Design the fixed pin on which one planet gear turns, in a greased hub drive. Six go into each cart, 1,800 a year.

Datum: the outer face of an aluminium housing; lengths run outward.
- The pin is held in an 8 mm hole through the housing's wall, which is 9.5 mm thick.
- Planet bearing: bore 8 mm, from 3.5 to 10.5 mm. Its inner ring is about 12 mm across and must not creep inward. The gear around it has a 19 mm recess on the housing's side.
- A 0.5 mm shim follows, then a steel plate from 11 to 16.5 mm with an 8 mm hole, slipped over all three pins at once.
- Load: about 510 N across the pin at the bearing, in both directions.

Three fits on one axis make this a lathe part. It is turned from 42CrMo4 bar in one piece, 25 mm long.

The inner end is 8.016 mm, a light press that aluminium tolerates, and 9 mm long. An 11 mm collar then stands on the housing's face and holds the bearing at 3.5 mm. It touches only the inner ring, and the gear's recess turns clear around it. The bearing seat is 7.99 mm, a sliding fit, since this ring stands still.

Past the bearing the pin drops to 7.97 mm with a chamfered end, so that the plate finds three pins together. It stops 0.5 mm short of the plate's outer face. Even if the plate gave no support, 510 N x 7 mm on an 8 mm section is 71 MPa.

CAD program (CadQuery, mm):

```python
"""Planet pin. Z runs outward along its axis, and the housing's outer face, the brief's datum, lies at z = 37.5."""

import cadquery as cq

B608 = (8, 22, 7)
PIN_PRESS = 0.016
PIN_D = B608[0] - 0.01
HOUSING_FLOOR = 28
HOUSING_END = 37.5
PLANET_Z = (38, 48)
CARRIER_Z = (48.5, 54)

PLANET_BEARING = PLANET_Z[1] - B608[2]
CARRIER_R = (B608[0] - 0.03) / 2
PRESS_R = (B608[0] + PIN_PRESS) / 2
TOP = CARRIER_Z[1] - 0.5
BOTTOM = HOUSING_FLOOR + 0.5

# (radius, z), with the end chamfers of 0.5 and 0.4 drawn in
PIN_SECTION = [
    (0, TOP),
    (CARRIER_R - 0.5, TOP),
    (CARRIER_R, TOP - 0.5),
    (CARRIER_R, PLANET_Z[1] + 0.4),
    (PIN_D / 2, PLANET_Z[1]),
    (PIN_D / 2, PLANET_BEARING),
    (11 / 2, PLANET_BEARING),
    (11 / 2, HOUSING_END),
    (PRESS_R, HOUSING_END),
    (PRESS_R, BOTTOM + 0.4),
    (PRESS_R - 0.4, BOTTOM),
    (0, BOTTOM),
]

result = cq.Workplane("XZ").polyline(PIN_SECTION).close().revolve(360, (0, 0, 0), (0, 1, 0))
```
